On a helicopter's tail rotor, a sleeve slides 8 mm each way along the shaft to change the blades' pitch. Design the yoke that sits on the sleeve and moves the two blade links. It spins at 7,700 rpm.

Take the shaft's axis and the plane of the link pivots as datum. The sleeve is 8 mm across and ends 3.5 mm outboard of that plane. On the inboard side it carries a ball bearing, 8 × 16 × 5, whose near face is 13.5 mm from the plane; the yoke must hold its inner ring against the sleeve's flange.

Each link turns on a 4 mm shoulder screw with an M3 thread 4.5 mm long. The screws lie square to the shaft and point inward. Their seats are 14.15 mm from the axis along the screw and 13 mm to the side of it, the second turned half round from the first. The control pushes with about 46 N, shared by both links. We make 25 a year.

At 7,700 rpm the piece must balance, so its outline is the same after half a turn: an S-shaped plate with an arm to each pivot. It is milled from 6061 aluminium with its boss up, then turned over and faced, and black anodised. The links' 23 N each is light work for an arm 9 mm wide.

The plate is 7 mm thick, centred on the pivot plane, so it ends flush with the sleeve. That leaves 2 mm of metal on either side of each M3 thread. The threads are 5.5 mm deep for the 4.5 mm screws.

A boss, 10.5 mm across, reaches 13.5 mm inboard from the pivot plane and bears on the bearing's inner ring alone. Plate and boss share one bore, reamed to 7.96 mm, a press on the 8 mm sleeve. At 17 mm long it keeps the yoke square and holds the bearing without another fastener.

The model, in OpenSCAD:

```openscad
// Pitch yoke.

$fn = 96;

PITCH = 0.5;  // M3
LEVER_T = 4;
BUSH_GAP = 0.85;
// along the tail shaft
SLIDER_AT = 41;
YOKE_AT = 57;
TAIL_BALL = [17, 13];
YOKE_T = 7;
eps = 0.01;

function unit(v) = v / norm(v);

// The arc that rounds a convex corner, counterclockwise.
function corner(before, p, after, r) =
    let (
        a = unit(before - p),
        b = unit(after - p),
        half = acos(a * b) / 2,
        centre = p + unit(a + b) * r / sin(half),
        from = p + a * r / tan(half) - centre,
        start = atan2(from.y, from.x),
        sweep = 180 - 2 * half,
        steps = ceil(sweep * $fn / 360)
    )
    [for (i = [0 : steps]) centre + r * [cos(start + sweep * i / steps), sin(start + sweep * i / steps)]];

function xy(p) = [p.x, p.y];

// A convex face through corners [x, y, radius].
module rounded(points) {
    n = len(points);
    polygon([
        for (i = [0 : n - 1])
            let (p = points[i])
            each p[2] == 0
                ? [xy(p)]
                : corner(xy(points[(i + n - 1) % n]), xy(p), xy(points[(i + 1) % n]), p[2])
    ]);
}

// Cutter along +z from the face at z = 0.
module drilled(d, depth) {
    translate([0, 0, -eps])
        cylinder(d = d, h = depth + eps);
}

// Reamed or bored, with a lead-in.
module reamed(d, depth) {
    drilled(d, depth);
    translate([0, 0, -eps])
        cylinder(r1 = d / 2 + 0.3 + eps, r2 = d / 2, h = 0.3 + eps);
}

// A blind one is drilled three pitches deeper than its thread.
module tapped(size, depth) {
    drilled(size, depth);
    drilled(size - PITCH, depth + 3 * PITCH);
}

x = TAIL_BALL.x - LEVER_T / 2 - BUSH_GAP;
y = TAIL_BALL.y;
half = [[x, y - 3.5, 0], [x, y + 3.5, 0], [x - 9, y + 3.5, 3], [-7.5, 3, 6]];
hub_l = YOKE_AT - SLIDER_AT - 2.5;

difference() {
    union() {
        linear_extrude(YOKE_T, center = true)
            rounded(concat(half, [for (p = half) [-p.x, -p.y, p[2]]]));
        translate([0, 0, -hub_l])
            cylinder(d = 10.5, h = hub_l);
    }
    translate([0, 0, YOKE_T / 2])
        rotate([180, 0, 0])
            reamed(7.96, hub_l + YOKE_T / 2 + eps);
    for (a = [0, 180])
        rotate(a)
            translate([x, y, 0])
                rotate([0, -90, 0])
                    tapped(3, 5.5);
}
```
